Users pull the brush roller out of this robot vacuum to cut hair off it, without tools. Your part closes the floor opening round the roller and holds its bearings up.

x runs from the robot's centreline, y forward from the roller's axis, z up from the floor's underside. The floor is 3.5 mm thick. Its opening spans x −68.3 to 61.8 and y −31.8 to 26.8. Notches 11.8 mm wide at x = −57.5 and 52.5 run back to y = −38.5; one 7.6 mm wide at y = 0 runs left to x = −78.3, under the drive, whose case comes down to z = 1.7 there. Above the front edge, pockets 11 mm wide and 2.8 mm high at x = ±28 reach y = 28.9.

The bearings, 13 by 5 mm, are centred at x = −64 and 58.5, z = 12. The bristles sweep 45 mm. A 19 mm flange turns at x −60.3 to −58.5. A 119 mm TPU scraper with a 1.5 mm foot goes behind the roller. A snagged cord pulls down with 7 N. Yearly: 60,000.

The frame hooks in at the front and snaps shut at the rear, so it opens without tools. It is moulded in PC-ABS, 3.5 mm thick, flush with the floor.

Two tongues at the front lie 1.5 mm over the floor's edge. At the rear, two U-shaped springs with walls about 1.3 mm thick fill the notches. Their barbs catch 0.5 mm over the floor, and their free legs stand 2 mm below it for a finger.

The mouth is 119.3 by 44.7 mm. The bristle circle is only about 42 mm wide where it passes the frame's upper face. The mouth reaches 24 mm forward of the axis but only 20.7 mm back, so the bristles have 3.2 mm in front, while at the rear their tips graze the edge by 0.1 mm and bend past it. Behind the mouth a 1.5 mm slot takes the scraper.

Saddles with the bearings' radius stand at both ends and carry the cord's pull into tongues and latches. The left flange would touch the mouth's upper edge, so a relief of 21 mm diameter leaves it 1 mm. A thin tab on the left covers the notch under the drive.

CAD program (FreeCAD, mm):

```python
"""Roller frame. Here the roller's axis lies at y = 50.5 and the floor's underside at z = 10."""

import math
import FreeCAD as App
import Part
from FreeCAD import Vector

SHUT = 3  # a face leans by this where the mould's halves slide shut beside it
WALL = 3.5
BELLY = 10
FLOOR = BELLY + WALL
ROLLER_Y = 50.5
ROLLER_Z = 22
CORE_L = 111.5
CORE_X = -2.75
GUARD_D, GUARD_PLAY = 19, 1  # the caps' flanges against hair
BEARING_D = 13
BEARING_W = 5
BEARING_OUT = CORE_L / 2 + 3  # from the core's middle to each bearing
FRAME, FRAME_MOUTH = (-68, 61.5, 19, 77), (-60.3, 59, 29.8, 74.5)
FRAME_LATCHES, LATCH_W, LATCH_Y, FRAME_TONGUES, FRAME_TAB = (-57.5, 52.5), 11, 12.2, (-28, 28), (-78, 7)
SCRAPER_SLOT = (26.7, 28.2)
FRAME_GROOVE = (23.4, 24.4)


def rect(x0, x1, y0, y1, z, r=0):
    if not r:
        return Part.makePolygon([Vector(x0, y0, z), Vector(x1, y0, z), Vector(x1, y1, z), Vector(x0, y1, z), Vector(x0, y0, z)])
    centres = [(x1 - r, y1 - r), (x0 + r, y1 - r), (x0 + r, y0 + r), (x1 - r, y0 + r)]
    arcs = [Part.makeCircle(r, Vector(x, y, z), Vector(0, 0, 1), 90 * i, 90 * i + 90) for i, (x, y) in enumerate(centres)]
    edges = []
    for a, b in zip(arcs, [*arcs[1:], arcs[0]]):
        edges += [a, Part.makeLine(a.Vertexes[-1].Point, b.Vertexes[0].Point)]
    return Part.Wire(edges)


def drafted(sides, z0, z1, angle, r=0):
    """The rectangle (x0, x1, y0, y1) extruded from z0 to z1; it narrows on the way by the draft angle."""
    x0, x1, y0, y1 = sides
    d = abs(z1 - z0) * math.tan(math.radians(angle))
    start = rect(x0, x1, y0, y1, z0, r)
    end = rect(x0 + d, x1 - d, y0 + d, y1 - d, z1, r - d if r else 0)
    return Part.makeLoft([start, end], True, True)


def roller_bore(d, x0, x1):
    """A cylinder on the roller's axis."""
    return Part.makeCylinder(d / 2, x1 - x0, Vector(x0, ROLLER_Y, ROLLER_Z), Vector(1, 0, 0))


BEARING_X = (CORE_X - BEARING_OUT - BEARING_W, CORE_X + BEARING_OUT)


def latch_gap(x):
    """The inside of one of the frame's two U springs."""
    return drafted((x - LATCH_W, x + LATCH_W, LATCH_Y + 1.3, FRAME[2] - 1.3), BELLY - 3, FLOOR + 5.3, 1)


frame = drafted(FRAME, FLOOR, BELLY, 1, 0.8)
frame = frame.fuse(drafted((FRAME_TAB[0], FRAME[0] + 1, ROLLER_Y - FRAME_TAB[1] / 2, ROLLER_Y + FRAME_TAB[1] / 2), BELLY, BELLY + 1.4, 0))
frame = frame.cut(drafted(FRAME_MOUTH, FLOOR, BELLY, 0.5))
frame = frame.cut(drafted((*FRAME_MOUTH[:2], *SCRAPER_SLOT), FLOOR, BELLY, 0.5))
frame = frame.cut(drafted((*FRAME_MOUTH[:2], *FRAME_GROOVE), BELLY, BELLY + 0.5, 0))
frame = frame.cut(roller_bore(GUARD_D + 2 * GUARD_PLAY, FRAME_MOUTH[0] - GUARD_PLAY, CORE_X))  # the drive cap's flange runs free of the mouth's edge

# saddles that hold the bearings up, and the tongues that hook over the floor
frame = frame.fuse(drafted((BEARING_X[1] + 1, FRAME[1] - 1, ROLLER_Y - 5.2, ROLLER_Y + 5.2), FLOOR, BELLY, 0.5))
for x in BEARING_X:
    frame = frame.fuse(drafted((x + 1, x + 4, ROLLER_Y - 5.2, ROLLER_Y + 5.2), FLOOR, FLOOR + 4.2, 1))
frame = frame.removeSplitter()
frame = frame.cut(roller_bore(BEARING_D + 0.06, -80, 80))
for x in FRAME_TONGUES:
    frame = frame.fuse(drafted((x - 5, x + 5, FRAME[3] - 2, FRAME[3] + 1.8), FLOOR, FLOOR + 1.6, 0))

for x in FRAME_LATCHES:
    body = (x - LATCH_W / 2, x + LATCH_W / 2, LATCH_Y, FRAME[2] + 0.3)
    frame = frame.fuse(drafted(body, FLOOR, FLOOR + 6.6, SHUT))
    frame = frame.fuse(drafted(body, FLOOR, BELLY - 2, 1))  # the free leg stands out for a finger
    frame = frame.cut(drafted((x - LATCH_W, x + LATCH_W, FRAME[2] - 2, FRAME[2] + 1), BELLY - 2, BELLY, 0))
    points = [(LATCH_Y + 0.5, FLOOR), (LATCH_Y - 0.7, FLOOR), (LATCH_Y - 0.7, FLOOR + 0.5), (LATCH_Y + 0.5, FLOOR + 3)]
    outline = Part.makePolygon([Vector(x - 4, y, z) for y, z in [*points, points[0]]])
    frame = frame.fuse(Part.Face(outline).extrude(Vector(8, 0, 0)))
    frame = frame.cut(latch_gap(x))

result = frame.removeSplitter()
Part.show(result)
```
